The feedback unit of a servo motor rides on the turning shaft, and this part keeps its body from turning with it while letting it follow the shaft's small wobble and growth. Heights are from the two mounting bosses, which take M3 screws at (±22, 0) from the shaft axis; a fixed hub face 39 mm across lies at the same level. The unit is 36 mm across. Its underside is at 7.3, with M2.5 threads at (0, ±13), 1 mm spacers and screw heads 2.1 high underneath. A 12 mm rotating sleeve sticks out of its middle toward the bosses. The unit must be adjustable by a few degrees about the shaft, and unit and part together must pass a 54 mm round opening. Speed reaches 6,000 rpm. One per motor, 10,000 a year.

Turning has to be stiff and every other movement soft. A thin bent strip gives that for all but one, sideways along y. I blank it from 0.3 mm 301 spring strip and bend it in the same run; stainless needs no plating.

The middle is a ring of 33 mm with a 16 mm eye, so the 12 mm sleeve turns 2 mm clear. Two legs step down 6 mm to the feet. That leaves 3.9 mm between the screw heads and the hub face, and the 1 mm spacers let the ring flex both ways without touching the unit.

The feet are 14 mm wide, which makes the legs stiff against turning. It also makes them stiff sideways along y, as both stand edge-on to it. The slots let the unit centre itself that way while the foot screws are loose, but any wobble of the shaft along y then loads the unit's bearing. That force must be measured at the shaft's largest runout and held against the bearing's limit before the die is made; if it is too high, the ring needs spring arms at the unit's two screws that give along y. The feet's slots give 1.5 mm either way at a radius of 22 mm, or ±3.9°. Over its rounded corners the part measures 53 mm, so it comes out through the opening with the unit attached.

The part in CadQuery (millimetres):

```python
"""Encoder flexure. A ring under the encoder, stepped down to two slotted feet: stiff in turning and sideways along y, soft in every other way."""

import cadquery as cq

M2_5_CLEAR = 2.9
M3_CLEAR = 3.4
FOOT_SPAN = 44
FLEXURE, FLEXURE_STEP, FLEXURE_R, FLEXURE_WIDE, FLEXURE_LEG = 0.3, 6, 1.2, 14, 17
FLEXURE_EYE, FLEXURE_HEAD, FLEXURE_TIP, FLEXURE_SLOT = 16, 33, 26, 3
ENCODER_SCREWS = 26

FEET = [(FOOT_SPAN / 2, 0), (-FOOT_SPAN / 2, 0)]
FLEXURE_SCREWS = [(0, ENCODER_SCREWS / 2), (0, -ENCODER_SCREWS / 2)]

t, r, leg, top = FLEXURE, FLEXURE_R, FLEXURE_LEG, FLEXURE_STEP

# One half of the stepped strip, from the foot up the leg to the middle and back underneath
half = (
    cq.Workplane("XZ")
    .moveTo(FLEXURE_TIP, 0)
    .lineTo(FLEXURE_TIP, t)
    .lineTo(leg + t + r, t)
    .tangentArcPoint((leg + t, t + r), relative=False)
    .lineTo(leg + t, top - r)
    .tangentArcPoint((leg - r, top + t), relative=False)
    .lineTo(0, top + t)
    .lineTo(0, top)
    .lineTo(leg - r, top)
    .tangentArcPoint((leg, top - r), relative=False)
    .lineTo(leg, t + r)
    .tangentArcPoint((leg + t + r, 0), relative=False)
    .close()
    .extrude(FLEXURE_HEAD, both=True)
)
strip = half.mirror("YZ", union=True)

# The outline seen from above
outline = (
    cq.Workplane("XY")
    .rect(2 * FLEXURE_TIP, FLEXURE_WIDE)
    .extrude(top + t)
    .edges("|Z")
    .fillet(2)
    .union(cq.Workplane("XY").circle(FLEXURE_HEAD / 2).extrude(top + t))
)

# The eye, the encoder's screws and the slots in the feet
holes = (
    cq.Workplane("XY")
    .circle(FLEXURE_EYE / 2)
    .pushPoints(FLEXURE_SCREWS)
    .circle(M2_5_CLEAR / 2)
    .pushPoints(FEET)
    .slot2D(FLEXURE_SLOT + M3_CLEAR, M3_CLEAR, 90)
    .extrude(top + t)
)

result = strip.intersect(outline).cut(holes)
```
